Each ultrasonic sensor on our robot needs a soft mount that holds it in a plastic panel, keeps its ringing out of that panel and stops rain at the joint. There are nine to a robot, so 900 a year.

The panel has a 22 mm bore, 8 mm deep, with a flat seat 30 mm across on the outside. The sensor's neck is 18 mm in diameter, comes in from behind and ends 1.5 mm in front of the seat. A shoulder, 28 mm across, follows 10 mm behind the seat and must not touch the panel. For the two sensors at the rear corners, the panel's bore widens to 30 mm behind those 8 mm and runs on round part of the shoulder. The sensor weighs a few grams; the only loads are vibration and a hose jet. It stays outdoors all year and should go in by hand, without glue.

Vibration, sunlight and water together point to EPDM rubber. At 900 a year a small press mould pays, and the plain round shape lets it part under the flange.

The fit does all the holding. The collar is 22.6 mm outside for the 22 mm bore and 17.5 mm inside for the 18 mm neck. Its 2.55 mm wall is squeezed into 2 mm, or by about a fifth, which both grips and seals.

A flange 27 mm across and 1.5 mm thick lies on the panel's seat and stops the collar from being pushed through from the front. It can't stop the neck, which comes in from behind, from pushing the collar out again, so a flat block must be held on the flange while the sensor goes in. The sleeve goes 7 mm into the bore, and its last millimetre tapers to 21 mm so that it starts easily by hand. Nothing on the collar stops the sensor at its depth. Wet the neck with soapy water and push it in only until its tip meets the block, level with the flange. The sensor's shoulder then stays 2 mm behind the panel, and 1 mm clear of the wider bore at the rear corners, so rubber is the only path between them.

The model, in OpenSCAD:

```openscad
// Sonar collar.

$fn = 96;

SONAR_BORE = 22;

rim_radius = 13.5;
rim_top = 1.5;
rim_fillet = 1;

// An outline in radius and z, revolved.
rotate_extrude()
    polygon([
        [8.75, rim_top],
        for (a = [90:-5:0])
            [rim_radius - rim_fillet + rim_fillet * cos(a),
             rim_top - rim_fillet + rim_fillet * sin(a)],
        [rim_radius, 0],
        [SONAR_BORE / 2 + 0.3, 0],
        [SONAR_BORE / 2 + 0.3, -6],
        [10.5, -7],
        [8.75, -7]
    ]);
```
